We need the belly plate of a sealed tracked robot that drives over rubble and is hosed down. It closes a hull 622 mm long and 236 mm wide underneath, against a foam gasket that lies inside the screws.

From the plate's centre, in mm:
- Hull screws, M4: x 0, ±110, ±210, ±302 at y ±114; x ±307 at y ±55.
- Battery straps, M4: (±100, ±45). The 4 kg battery stands on two rubber rails glued to the plate, 8 mm above it.
- Two brake resistors, 70 × 100, centred at x ±215, each with four M4 screws at ±29, ±44 from its middle. Together they give off up to 355 W on descents and have no other heat sink. Each has a thermostat that opens at 100 °C and stops the robot on its brakes.

The robot may come down on a stone with its whole 610 N. Make 100 a year.

The plate has to seal, spread heat and take a stone. One flat sheet of 6061-T6 does all three: aluminium carries the resistors' heat outward to the air and the ground.

It can't shed 355 W for long. At 80 °C above still air, its outer face of 0.147 m² gives off about 10 × 0.147 × 80 = 120 W. The rest warms the plate: spread evenly, 355 W heats its 1.2 kg by 80 °C in about 1.2 × 900 × 80 / 355 = 240 s, and the metal by the resistors gets there sooner. So it bears full braking for a few minutes, and then the thermostats stop the robot. The plate can burn a hand by then, and must cool before anyone touches it.

It is 3.04 mm thick. A stone that bears 610 N in the middle bends a plate held 228 mm apart by about 0.185 × 610 × 228² / (69,000 × 3.04³) = 3 mm. That stays within the 8 mm gap under the battery.

The outline follows the hull, 622 × 236 mm, with 1.5 mm corners. All 30 holes are 4.5 mm, plain clearance for M4, so the laser cuts the whole piece without a second setup. There are no folds or pockets, and the gasket meets a flat face all round. The straps' and resistors' holes lead into the sealed hull, so those screws need sealing washers under their heads.

CAD program (CadQuery, mm):

```python
"""Floor."""

import cadquery as cq

SHEET = 3.04
CLEAR = {3: 3.4, 4: 4.5, 5: 5.5, 6: 6.6, 8: 9}
HULL_END = 335
HULL_SIDE = 118
HULL_CHAMFER = 24
RIM_IN = 4
RIM_STATIONS = (-302, -210, -110, 0, 110, 210, 302)
RIM_ACROSS = (-55, 55)
FLOOR_END = HULL_END - HULL_CHAMFER
RIM_Y = HULL_SIDE - RIM_IN
FLOOR_RIM_X = FLOOR_END - RIM_IN
STRAP_Y = 45
STRAP_SCREW_X = 100
RESISTOR_X = 215
RESISTOR_HOLES = [(e * 29, s * 44) for e in (1, -1) for s in (1, -1)]


def rim_screws(end):
    return [(x, s * RIM_Y) for x in RIM_STATIONS for s in (1, -1)] + [(e * end, y) for e in (1, -1) for y in RIM_ACROSS]


STRAP_SCREWS = [(e * STRAP_SCREW_X, s * STRAP_Y) for e in (1, -1) for s in (1, -1)]
RESISTOR_SCREWS = [(e * RESISTOR_X + x, y) for e in (1, -1) for x, y in RESISTOR_HOLES]

floor = (
    cq.Workplane("XY")
    .rect(2 * FLOOR_END, 2 * HULL_SIDE)
    .extrude(SHEET)
    .edges("|Z")
    .fillet(1.5)
    .faces(">Z")
    .workplane(origin=(0, 0, SHEET))
    .pushPoints(rim_screws(FLOOR_RIM_X) + STRAP_SCREWS + RESISTOR_SCREWS)
    .hole(CLEAR[4])
)

result = floor
```
